The shield closes the rear of a servo motor and carries its floating bearing. Heights z are from the face on the barrel; angles are round the shaft.

- Barrel: 42 mm across, with a 39.97 mm register entering 1.6 mm.
- Bearing: 17 mm across, z 2.7 to 7.7, then a 1 mm wave washer. It must slide 0.11 mm as the motor warms.
- Resolver housing: face at z 10.5, with a 16.97 mm pilot entering 1.8 mm. Its flange is 42 mm round with a square shoulder out to 21 × 14.5 mm.
- M2.5 tie screws: radius 17.25 mm, 135° and 315°.
- Wire bushes from the rear, ending at z 3.8: 4.5 mm at −15° and 3 mm at 29°, radius 16.3 mm. The wires come off a board at z −1.2 and shift sideways to reach them.
- Dowel 2 × 12 mm: radius 19.2 mm, 255°.
- Earth screw M2.5, entering 4.6 mm: radius 17 mm, 75°.
- 2,000 a year.

The bearing must line up with the barrel, so the 40 mm register and the 17 mm bearing bore are cut in one set-up. The bore runs straight through at one size. The bearing can then slide with the heat, and the resolver housing's pilot centres itself in the same hole.

There are only 2.9 mm between the board and the register's floor, too little for wires to bend across to their bushes. A curved pocket 7 mm wide, down to z 4.7, gives them room and still leaves 3.5 mm of wall round the bearing. The bushes end inside it, so the wires don't rub on the edges of their holes.

The outline follows the resolver housing's flange, shoulder included. The earth thread is 6 mm long and blind, so no swarf or screw tip reaches the winding. With that outline, an offset pocket and holes all round, it is a milling job: 6061-T6 plate, bare, so that the earth screw makes contact.

The model, in FreeCAD:

```python
"""Rear shield."""

import FreeCAD as App
import Part
from FreeCAD import Vector
from math import cos, radians, sin, sqrt

EDGE = 0.3
SHIELD_AT = 126.5
RESOLVER_HOUSING_AT = 137
REAR_BEARING = (7, 17, 5)
DOWEL_ANGLE = 255
REAR_DOWEL = (2, 12)
REAR_DOWEL_R = 19.2
BARREL_D = 42
TIE_PCD = 34.5
TIE_ANGLES = (135, 315)
TIE_HOLE = 2.9
REGISTER_D = 40
REGISTER_L = 1.6
PAD_R = 16.3
OUTLET_H = 14.5
OUTLET_R = 1.5
OUTLET_BLEND = 2   # the cutter rounds the foot of the shoulder
EARTH_R = 17
EARTH_ANGLE = 75
POWER_HOLE = 4.5
POWER_HOLE_ANGLE = -15
SENSOR_HOLE = 3
SENSOR_HOLE_ANGLE = 29
EARTH_THREAD_L = 6
WIRE_ROOM_R, WIRE_ROOM_W, WIRE_ROOM_END = 15.5, 7, 131.2   # a pocket in the shield, where the wires bend to the grommets


def polar(radius, angle):
    return Vector(radius * cos(radians(angle)), radius * sin(radians(angle)), 0)


def turned(outline):
    """The solid turned about z from the corner points (radius, z) of its half section."""
    points = [Vector(r, 0, z) for r, z in outline]
    face = Part.Face(Part.makePolygon(points + points[:1]))
    return face.revolve(Vector(0, 0, 0), Vector(0, 0, 1), 360)


PITCH = {2.5: 0.45, 3: 0.5, 4: 0.7, 8: 1.25}


def drill_depth(d, length):
    return length + 2 * PITCH[d]


def tapped_hole(d, length):
    """A blind tapped hole, downward from z = 0."""
    drill, depth = d - PITCH[d], drill_depth(d, length)
    return turned([(0, 0), (d / 2, 0), (d / 2, -length), (drill / 2, -length),
                   (drill / 2, -depth), (0, -depth - 0.3 * drill)])


def outlet_outline():
    """The rear end: round, with a square shoulder beside the leads."""
    r = BARREL_D / 2
    corner = Vector(r - OUTLET_R, OUTLET_H - OUTLET_R, 0)
    blend_y = OUTLET_H + OUTLET_BLEND
    blend = Vector(sqrt((r + OUTLET_BLEND) ** 2 - blend_y ** 2), blend_y, 0)
    blend_start = Vector(blend.x, OUTLET_H, 0)
    blend_end = blend * (r / (r + OUTLET_BLEND))
    blend_mid = blend + ((blend_start + blend_end) * 0.5 - blend).normalize() * OUTLET_BLEND
    side_start = Vector(r, 0, 0)
    side_end = Vector(r, corner.y, 0)
    top_start = Vector(corner.x, OUTLET_H, 0)
    return Part.Face(Part.Wire([
        Part.LineSegment(side_start, side_end).toShape(),
        Part.Arc(side_end, corner + polar(OUTLET_R, 45), top_start).toShape(),
        Part.LineSegment(top_start, blend_start).toShape(),
        Part.Arc(blend_start, blend_mid, blend_end).toShape(),
        Part.Arc(blend_end, Vector(-r, 0, 0), side_start).toShape(),
    ]))


SHIELD_L = RESOLVER_HOUSING_AT - SHIELD_AT
SHIELD_FLOOR = REGISTER_L + 0.1
BEARING_R = REAR_BEARING[1] / 2
SHIELD_INSIDE = [   # the rear bearing floats in a plain bore, pressed forward by the wave washer
    (0, 0), (0, SHIELD_L),
    (BEARING_R + EDGE, SHIELD_L), (BEARING_R, SHIELD_L - EDGE),
    (BEARING_R, SHIELD_FLOOR + EDGE), (BEARING_R + EDGE, SHIELD_FLOOR),
    (REGISTER_D / 2, SHIELD_FLOOR), (REGISTER_D / 2, 0.2), (REGISTER_D / 2 + 0.2, 0)]
REAR_HOLES = [*[(TIE_HOLE, polar(TIE_PCD / 2, a)) for a in TIE_ANGLES], (POWER_HOLE, polar(PAD_R, POWER_HOLE_ANGLE)), (SENSOR_HOLE, polar(PAD_R, SENSOR_HOLE_ANGLE))]


def wire_room():
    start, end = POWER_HOLE_ANGLE, SENSOR_HOLE_ANGLE
    middle = (start + end) / 2
    half = WIRE_ROOM_W / 2
    inner, outer = WIRE_ROOM_R - half, WIRE_ROOM_R + half
    return Part.Face(Part.Wire([
        Part.Arc(polar(outer, start), polar(outer, middle), polar(outer, end)).toShape(),
        Part.Arc(polar(outer, end), polar(WIRE_ROOM_R, end) + polar(half, end + 90), polar(inner, end)).toShape(),
        Part.Arc(polar(inner, end), polar(inner, middle), polar(inner, start)).toShape(),
        Part.Arc(polar(inner, start), polar(WIRE_ROOM_R, start) + polar(half, start - 90), polar(outer, start)).toShape(),
    ]))


def through_hole(d, at):
    return Part.makeCylinder(d / 2, 3 * SHIELD_L, at - Vector(0, 0, SHIELD_L))


p = outlet_outline().extrude(Vector(0, 0, SHIELD_L))
p = p.makeChamfer(EDGE, [e for e in p.Edges if e.CenterOfMass.z > SHIELD_L - 0.001])
p = p.cut(turned(SHIELD_INSIDE))
for d, at in REAR_HOLES:
    p = p.cut(through_hole(d, at))
p = p.cut(wire_room().extrude(Vector(0, 0, WIRE_ROOM_END - SHIELD_AT)))
p = p.cut(through_hole(REAR_DOWEL[0], polar(REAR_DOWEL_R, DOWEL_ANGLE)))
earth = tapped_hole(2.5, EARTH_THREAD_L)
earth.Placement = App.Placement(polar(EARTH_R, EARTH_ANGLE) + Vector(0, 0, SHIELD_L), App.Rotation(Vector(0, 0, 1), EARTH_ANGLE))
p = p.cut(earth)

result = p
Part.show(result)
```
